Each port of a hose pump ends in a flange that also holds the hose's metal insert.

- Pattern: EN 1092-1 DN25 PN16, so 115 mm outside, with four 14 mm holes on an 85 mm circle and a 68 mm raised face. M12 bolts.
- Behind it: a bracket's steel plate with a 57 mm hole, through which the hose, 54 mm outside, butts against the flange.
- The insert comes from the front. Its shank is 27 mm thick, and its collar is 48 mm wide and 3 mm thick. The collar's face must lie level with the raised face, as one gasket seals both.
- The hose pulls the insert inwards with up to 1.5 kN. Line pressure is 10 bar.
- Lime and grout drip on it at every hose change.
- Quantity: 600 a year.

Lime and grout call for stainless, and a round part with a stepped bore is lathe work, so I turn it from 304 bar, drill the holes in a jig and passivate it.

The disc is 14 mm thick plus 2 mm of raised face. A recess 48.5 mm wide and 3 mm deep takes the collar, so its face ends level with the flange's and the gasket lies on one plane. The 28 mm bore lets the shank through with 0.5 mm all round.

That leaves a ring between 28 and 48 mm for the collar to pull on. At 1.5 kN it sees only 1.3 MPa, with 13 mm of steel behind it. At the back, the narrow bore gives the hose's end a flat stop. The outer edges have 1 mm chamfers for handling.

CAD program (CadQuery, mm):

```python
"""Port flange."""

import cadquery as cq

CLEARANCE = {8: 9, 10: 11, 12: 14}
FLANGE_D = 115
FLANGE_PCD = 85
FLANGE_T = 14
FACE_D = 68
FACE_T = 2
INSERT_D = 27
INSERT_COLLAR_D = 48
INSERT_COLLAR_T = 3
RECESS_D, PORT_BORE = INSERT_COLLAR_D + 0.5, INSERT_D + 1


def flange(*bore):
    """A plate flange with its back on Z = 0; bore: the corners of its hole, from the raised face down."""
    r = FLANGE_D / 2
    return (
        cq.Workplane("XZ")
        .polyline([(r - 1, 0), (r, 1), (r, FLANGE_T - 1), (r - 1, FLANGE_T), (FACE_D / 2 + FACE_T, FLANGE_T),
                   (FACE_D / 2, FLANGE_T + FACE_T), *bore])
        .close()
        .revolve(360, (0, 0, 0), (0, 1, 0))
        .faces(">Z")
        .workplane(origin=(0, 0, 0))
        .polarArray(FLANGE_PCD / 2, 45, 360, 4)
        .hole(CLEARANCE[12])
    )


face, recess, r = FLANGE_T + FACE_T, RECESS_D / 2, PORT_BORE / 2

result = flange((recess, face), (recess, face - INSERT_COLLAR_T), (r, face - INSERT_COLLAR_T), (r, 0))
```
